A drone's camera mount swings on a fixed 7.99 mm shaft. From the inner face of the front beam, the shaft carries first a fixed belt pulley, which takes up 14.0 mm, and then a ball bearing whose inner ring begins at 25.4 mm. Something has to fill the gap and set the mount's place along the shaft.

The inner ring stands still, and its flat face runs from 8.5 to 10.4 mm diameter; inside that, its bore is chamfered. The outer ring swings with the mount and begins at 10.5 mm; it must not be touched. A spring at the far end presses the bearings together with 25 N. A landing on the nose may add 265 N. The piece is slid on by hand. 200 a year.

The gap is 25.4 − 14.0 = 11.4 mm, and that is the length. It fixes the mount's position and keeps the belt in line, so both ends are faced square after turning.

The outside is 10.2 mm, with a 0.3 mm chamfer on the end that meets the bearing. That end is 9.6 mm across. It covers a little over half of the inner ring's face and stays 0.39 mm clear of the swinging outer ring, even when the piece hangs to one side of the shaft. A bore of 8.1 mm slides over the 7.99 mm shaft by hand without much play.

Strength is no issue. The chamfered end touches the inner ring from 8.5 to 9.6 mm diameter. That is 15.6 mm², and 290 N on it gives 19 MPa. Aluminium 6061-T6 is therefore enough, at a third of the weight of steel. The piece does not turn against its neighbours, so it needs no hard surface.

CAD program (CadQuery, mm):

```python
"""Front spacer. z = 0 is its end on the pulley, 14.0 from the beam; the chamfered end meets the bearing."""

import cadquery as cq

BEAM_Y = 57  # inner faces of the cross beams
PULLEY_FACE = 10
PULLEY_FLANGE = 1
BIG_BOSS = 2
SMALL_BOSS = 0.5
BIG_L = BIG_BOSS + PULLEY_FACE + 2 * PULLEY_FLANGE
SPLINE_TOP = 15.4
SPLINE_GRIP = 3.4
SERVO_SEAT = BIG_L + SMALL_BOSS + SPLINE_TOP - SPLINE_GRIP  # from the large pulley's foot to the servo's ears
BEARING_FLANGE = 1.1
SPACER_D = 10.2
SPACER_BORE = 8.1
YOKE_Y = BEAM_Y - SERVO_SEAT  # outer faces of the yoke plates
FRONT_SPACER_L = BEAM_Y - BIG_L - YOKE_Y - BEARING_FLANGE
outside = SPACER_D
bore = SPACER_BORE
length = FRONT_SPACER_L

result = (
    cq.Workplane("XY")
    .circle(outside / 2)
    .extrude(length)
    .faces(">Z")
    .edges()
    .chamfer(0.3)
    .faces(">Z")
    .workplane()
    .hole(bore)
)
```
